Three small units sit under the plastic nose hood of a robot, and one part must carry them. It hangs from two bosses, 48 mm apart, with pilot holes for 2.9 tapping screws driven from below. Measured from the midpoint between them, a camera (28 x 14, 20 g) stands on top, 14 ahead, on two M3 screws 20 apart. A positioning tag (6 g) stands on top, 16 behind, on M3 screws 50 apart; its ears span 57. A video link (44 x 28, 40 g) hangs below, 26 behind, on M3 screws 36 apart. Leads of camera and tag must get from the top to the underside. The part may reach 30 ahead, 50 behind and 35 to each side. The robot jolts over grain, and 300 are needed a year.

The units weigh under 0.1 kg, and all their seats lie on the two faces of one plane, so a flat plate does the job without bends. I cut it by laser from 2 mm 5052 sheet, which is stiff enough for jolts and needs no tooling.

It is 60 wide, so the tag's 57 mm ears are fully backed. It runs from 24 ahead of the bosses to 42 behind, 2 mm past the video link. The corners are rounded at 5.

All eight holes are 3.4 across. That clears the M3 screws and the 2.9 tapping screws alike, and lets the camera be set square before it is tightened.

A slot of 20 x 8 lies between camera and video link, 6 behind the bosses. Both leads drop through it, so they need not go round the plate's edge.

The model, in FreeCAD:

```python
"""Camera plate. The midpoint between the bosses lies at x = 0, y = -192; ahead is -y, and the underside lies on z = 0."""

import FreeCAD as App
import Part
from FreeCAD import Vector

LEFT, RIGHT = -1, 1
SIDES = (LEFT, RIGHT)
SHEET = 2
CAMERA_PLATE = (60, -216, -150)
CAMERA_Y = -206
CAMERA_BOSS = (24, -192)
CAMERA_HOLE_X = 10
LINK_Y = -166
LINK_HOLE_X = 18
TAG_Y = -176
TAG_HOLE_X = 25
CLEARANCE = {3: 3.4, 4: 4.5, 5: 5.5}


def mirrored(points):
    """The points on both sides of the middle plane."""
    return [(side * x, *rest) for x, *rest in points for side in (SIDES if x else (RIGHT,))]


def slot(length, width, x, y, height):
    """A slot along x with round ends, its middle at x, y."""
    r = width / 2
    dx = length / 2 - r
    a, b = Vector(x - dx, y - r, 0), Vector(x + dx, y - r, 0)
    c, d = Vector(x + dx, y + r, 0), Vector(x - dx, y + r, 0)
    outline = Part.Wire([
        Part.LineSegment(a, b).toShape(),
        Part.Arc(b, Vector(x + length / 2, y, 0), c).toShape(),
        Part.LineSegment(c, d).toShape(),
        Part.Arc(d, Vector(x - length / 2, y, 0), a).toShape(),
    ])
    return Part.Face(outline).extrude(Vector(0, 0, height))


width, front, back = CAMERA_PLATE
plate = Part.makeBox(width, back - front, SHEET, Vector(-width / 2, front, 0))
plate = plate.makeFillet(5, [e for e in plate.Edges if e.BoundBox.ZLength > SHEET / 2])

cutters = [
    Part.makeCylinder(CLEARANCE[3] / 2, SHEET, Vector(x, y, 0))
    for x, y in mirrored([CAMERA_BOSS, (CAMERA_HOLE_X, CAMERA_Y), (LINK_HOLE_X, LINK_Y), (TAG_HOLE_X, TAG_Y)])
]
cutters.append(slot(20, 8, 0, LINK_Y - 20, SHEET))  # for the leads of camera and tag
plate = plate.cut(cutters)

result = plate
Part.show(result)
```
